- Lies between five power parts and an aluminium heat sink; passes heat and insulates up to 390 V.
- Datum: the sink's end and the board surface. The sink's face is 106 long and reaches from 3 to 28 high.
- Four packages, 15.9 × 21, are centred at x 8, 26, 44 and 62, from 6.7 to 27.7 high, with M3 screws at height 21.5. The one at x 62 loses 11 W, the others 3 to 4 W.
- One package, 30 × 20, is centred at x 88, from 6.5 to 26.5 high, with its M3 screw at height 17.5. It loses 18 W.
- Temperature drop through the pad: at most 10 K.
- Sink up to 110 °C.
- 100,000 sets a year.

One sheet under all five parts is quicker to place than five small ones and leaves no bare metal between packages. It is ceramic-filled silicone, 3 W/mK and 0.5 mm thick, soft enough to take up small steps between the backs.

The most heavily loaded area is under the 11 W part: 0.0005 / (3 × 0.000334) = 0.5 K/W, or 5.5 K. The 18 W part has 600 mm² and drops 5 K. Both assume that the whole back conducts.

The sheet is 106 × 26 mm, from 2 to 28 mm above the board, so it covers the sink's face to its lower edge and extends below every package. Five 3.2 mm holes pass the M3 screws. A steel-rule die cuts it in one stroke, with 1 mm corner radii.

CAD program (CadQuery, mm):

```python
"""Thermal pad."""

import cadquery as cq

CHOKE_X = 135.5
SINK_X = 79
SINK_Y = 38
SINK_L = 106
PAD_T = 0.5
TO247_HOLE = 21.5
BRIDGE_HOLE = 17.5
CARD_X = 117
CARD_Y = 4.8
SEMI_Y = SINK_Y - PAD_T - 2.4
PARTS = {  # kind and place on the main board
    "T1": ("transformer", 61.75, 46.3), "T2": ("standby", 59, 10), "L1": ("filter", 184, 21), "L2": ("filter", 153.5, 19.5),
    "L3": ("boost", CHOKE_X, 62), "L4": ("resonant", 108.5, 61.8), "C1": ("bulk", 116, 17.7), "D1": ("bridge", 167, SEMI_Y),
    "Q1": ("to247", 141, SEMI_Y), "D2": ("to247", 123, SEMI_Y), "Q2": ("to247", 105, SEMI_Y), "Q3": ("to247", 87, SEMI_Y),
    "J4": ("header", CARD_X, CARD_Y + 2),
}
SINK_HOLES = [(PARTS[r][1] - SINK_X, BRIDGE_HOLE if r == "D1" else TO247_HOLE) for r in ("D1", "Q1", "D2", "Q2", "Q3")]

holes = cq.Workplane("XZ").pushPoints(SINK_HOLES).circle(1.6).extrude(-PAD_T)

pad = (
    cq.Workplane("XZ")
    .center(SINK_L / 2, 15)
    .rect(SINK_L, 26)
    .extrude(-PAD_T)
    .edges("|Y")
    .fillet(1)
    .cut(holes)
)

result = pad
```
